The fixed base of a drone's outrunner motor holds stator and bearings and bolts to a pod. Heights count from the pod's face. Four M4 screws stand at (±12, ±29) round a 27.95 mm spigot, 3 mm high. Two 15 × 28 × 7 mm bearings start at heights 5 and 25, and a spring under the lower one pushes upward. The stator has a 36 mm bore, 13 mm long, that rests at height 18; it is 102 mm across. The 112 mm rotor shell begins at height 9, and its roof is at 37. Three 5.5 mm leads at 6.5 mm pitch come down 27 mm from the axis. It bears 9 N m and 168 N of thrust, must let cooling air in and rain out, and is wanted 600 times a year.

Everything here is concentric, so I turn it from 6061 bar in two chuckings and then drill and mill it. One 28.02 mm bore takes both bearings and fits over the pod's spigot, which puts the motor on the pod's axis. A lip at the top stops the upper bearing. The rings are bonded, since a press fit would pinch them.

The stator is bonded on a 35.9 mm seat above a 40 mm neck. Over 13 mm of length, 9 N m shears that bond by only about 0.3 MPa. The 74 mm foot is 7 mm thick for the screws. Beyond it a 3 mm flange reaches out to 112 mm and stays 2 mm under the rotor. It has 18 holes of 9 mm and 36 of 5 mm, for air and for water. Five blind pockets lighten the foot.

The model, in FreeCAD:

```python
"""Motor base. The pod's face lies at z = 48, so take 48 off each z to get the brief's heights."""

import math
import FreeCAD as App
import Part
from FreeCAD import Vector

LEAD_IN = 0.4
CLEAR = {3: 3.4, 4: 4.5, 5: 5.5, 6: 6.6}
BOND_GAP = 0.1
POD_TOP = 45
LID_THICK = 3
POD_SCREW_Y = 29
MOTOR_SCREW_X = 12
PHASE_X = 27
PHASE_SLOT = (22, 9)
MOTOR_D, MOTOR_Z = 112, POD_TOP + LID_THICK
FOOT_D, FLANGE_Z, VENTS, VENT_D, VENT_R = 74, (52, 55), 36, 5, 51
STATOR_SEAT_D = 36
STATOR_SEAT_Z = 66
BASE_NECK_D, BASE_TOP, BASE_LIP_D = 40, 82, 24
BEARING_D = 28
BEARING_WIDTH = 7
BEARING_Z = (53, 73)
BEARING_BOND = 0.02


def sin(a):
    return math.sin(math.radians(a))


def cos(a):
    return math.cos(math.radians(a))


def polar(r, a):
    return r * cos(a), r * sin(a)


SIDES = (-1, 1)
MOTOR_SCREWS = [(i * MOTOR_SCREW_X, j * POD_SCREW_Y) for i in SIDES for j in SIDES]


def turned(profile):
    """Revolves a profile of (radius, z) about z."""
    points = [Vector(r, 0, z) for r, z in profile]
    section = Part.Face(Part.makePolygon(points + points[:1]))
    return section.revolve(Vector(0, 0, 0), Vector(0, 0, 1), 360)


def bore(x, y, d, depth):
    """A hole going up from the pod's face."""
    return Part.makeCylinder(d / 2, depth, Vector(x, y, MOTOR_Z))


def phase_slot(depth):
    length, width = PHASE_SLOT
    r, h = width / 2, (length - width) / 2
    a = Vector(PHASE_X + r, -h, MOTOR_Z)
    b = Vector(PHASE_X + r, h, MOTOR_Z)
    c = Vector(PHASE_X - r, h, MOTOR_Z)
    d = Vector(PHASE_X - r, -h, MOTOR_Z)
    slot = Part.Wire([
        Part.LineSegment(a, b).toShape(),
        Part.Arc(b, Vector(PHASE_X, h + r, MOTOR_Z), c).toShape(),
        Part.LineSegment(c, d).toShape(),
        Part.Arc(d, Vector(PHASE_X, -h - r, MOTOR_Z), a).toShape(),
    ])
    return Part.Face(slot).extrude(Vector(0, 0, depth))


BASE_WINDOWS, BASE_WINDOW_R, BASE_WINDOW_D = 18, 42.5, 9
BASE_POCKETS, BASE_POCKET = [polar(27.5, a) for a in (42, 143, 180, -143, -42)], (14, 4.5)  # they lighten the foot, between screws and leads

seat, lip_z, r = (STATOR_SEAT_D - BOND_GAP) / 2, BEARING_Z[1] + BEARING_WIDTH, (BEARING_D + BEARING_BOND) / 2
base = turned([(r + LEAD_IN, MOTOR_Z), (FOOT_D / 2, MOTOR_Z), (FOOT_D / 2, FLANGE_Z[0]), (MOTOR_D / 2 - 1, FLANGE_Z[0]), (MOTOR_D / 2, FLANGE_Z[0] + 1), (MOTOR_D / 2, FLANGE_Z[1]),
               (BASE_NECK_D / 2, FLANGE_Z[1]), (BASE_NECK_D / 2, STATOR_SEAT_Z), (seat, STATOR_SEAT_Z), (seat, BASE_TOP - 1), (seat - 0.5, BASE_TOP),
               (BASE_LIP_D / 2, BASE_TOP), (BASE_LIP_D / 2, lip_z), (r, lip_z), (r, MOTOR_Z + LEAD_IN)])

through = FLANGE_Z[1] - MOTOR_Z
holes = [bore(*polar(VENT_R, i * 360 / VENTS), VENT_D, through) for i in range(VENTS)]
holes += [bore(*polar(BASE_WINDOW_R, i * 360 / BASE_WINDOWS), BASE_WINDOW_D, through) for i in range(BASE_WINDOWS)]
holes += [bore(x, y, CLEAR[4], through) for x, y in MOTOR_SCREWS]
holes.append(phase_slot(through))
holes += [bore(x, y, *BASE_POCKET) for x, y in BASE_POCKETS]

result = base.cut(holes)
Part.show(result)
```
